A linear module's carriage is pulled by a 10 mm wide HTD 5M belt of steel-corded polyurethane, whose two runs lie 44.6 mm apart at the cords; the wheel that drives it must pass 244 N at peak with hardly any play on reversal. It sits on a 15 mm shaft with a 5 mm wide key, 12 mm long, that stands 2 mm proud, and is clamped between two 17.8 mm spacers 14 mm apart. Two loose side discs, 48 mm outside, 32.1 mm bore and 1 mm thick, must be held against the toothed rim to guide the belt. The belt's teeth are 2.98 mm wide and 2.06 mm high, and 600 wheels are needed a year.

Runs 44.6 mm apart mean a 140 mm pitch circumference, so 28 teeth. I mill the gaps 3.02 mm wide, which leaves 0.04 mm of play on the belt's teeth, and 2.2 mm deep, so the teeth don't touch the floor.

I turn the blank from 6061-T6, which keeps the inertia low. The key is the place to check: 5.4 N m at 7.5 mm radius is 720 N, on 7 mm of straight key 2 mm high, or 51 MPa. The aluminium carries that.

The toothed face is 11 mm wide for the 10 mm belt. On each side a 32 mm spigot centres a disc, and its thin lip is swaged out to 33.6 mm to hold the disc without screws. The hub is 14 mm long and the key only 12, so the spacers clamp the pulley and clear the key. The keyway runs right through.

CAD program (CadQuery, mm):

```python
"""Drive pulley."""

from math import atan2, cos, degrees, hypot, pi, radians, sin, sqrt
import cadquery as cq

SLIP = 0.02
BELT_PITCH = 5
CORD_OFFSET = 0.57
PULLEY_TEETH, PULLEY_W, PULLEY_FACE = 28, 14, 11
PITCH_R = PULLEY_TEETH * BELT_PITCH / (2 * pi)
PULLEY_R = PITCH_R - CORD_OFFSET
GAP_R, GAP_DEPTH, GAP_TIP = 1.51, 2.2, 0.4  # low-backlash gaps, 0.04 wider than the teeth; milled, not hobbed
FLANGE_T = 1
SPIGOT_D = 32
SWAGE_D = 33.6
HUB_BORE = 15 + SLIP
KEY_W = 5
KEYWAY_TO = 9.8


def polar(radius, angle):
    return radius * cos(radians(angle)), radius * sin(radians(angle))


def turned(x, y, angle):
    c, s = polar(1, angle)
    return x * c - y * s, x * s + y * c


def tooth_gap():
    """The pulley's tooth gap on X: centre of its floor, centre of a tip radius, the middle of that radius, and where it meets the rim."""
    floor = PULLEY_R - GAP_DEPTH + GAP_R
    tip = (sqrt((PULLEY_R - GAP_TIP) ** 2 - (GAP_R + GAP_TIP) ** 2), GAP_R + GAP_TIP)
    dx, dy = polar(GAP_TIP, (degrees(atan2(tip[1], tip[0])) - 90) / 2)
    return floor, tip, (tip[0] + dx, tip[1] + dy), tuple(v * PULLEY_R / hypot(*tip) for v in tip)


def pulley_sketch(plane):
    (floor, tip, mid, rim), step = tooth_gap(), 360 / PULLEY_TEETH
    sketch = plane.moveTo(rim[0], -rim[1])
    for k in range(PULLEY_TEETH):
        at = k * step
        sketch = (
            sketch.threePointArc(turned(mid[0], -mid[1], at), turned(tip[0], -GAP_R, at))
            .lineTo(*turned(floor, -GAP_R, at))
            .threePointArc(turned(floor - GAP_R, 0, at), turned(floor, GAP_R, at))
            .lineTo(*turned(tip[0], GAP_R, at))
            .threePointArc(turned(*mid, at), turned(*rim, at))
            .threePointArc(polar(PULLEY_R, at + step / 2), turned(rim[0], -rim[1], at + step))
        )
    return sketch.close()


def toothed_wheel(swaged):
    """Teeth between two spigots. The spigots' lips are swaged over the flanges; before that they stand along the axis."""
    side = (PULLEY_W - PULLEY_FACE) / 2
    lip = side - FLANGE_T
    wheel = pulley_sketch(cq.Workplane("XY", origin=(0, 0, side))).extrude(PULLEY_FACE)
    wheel = wheel.union(cq.Workplane("XY").circle(SPIGOT_D / 2).extrude(PULLEY_W))
    for z, outward in ((PULLEY_W, 1), (0, -1)):
        wheel = wheel.union(
            cq.Workplane("XY", origin=(0, 0, z))
            .circle((SWAGE_D if swaged else SPIGOT_D) / 2)
            .circle((SPIGOT_D if swaged else 2 * SPIGOT_D - SWAGE_D) / 2)
            .extrude(outward * (-lip if swaged else lip))
        )
    return wheel


swaged = True

wheel = toothed_wheel(swaged)
pulley = (
    wheel
    .faces(">Z").workplane(origin=(0, 0, PULLEY_W)).cskHole(HUB_BORE, HUB_BORE + 0.6, 90)
    .faces("<Z").workplane(origin=(0, 0, 0)).cskHole(HUB_BORE, HUB_BORE + 0.6, 90)
    .cut(cq.Workplane("XY").box(KEYWAY_TO, KEY_W, PULLEY_W, centered=(False, True, False)))
)

result = pulley
```
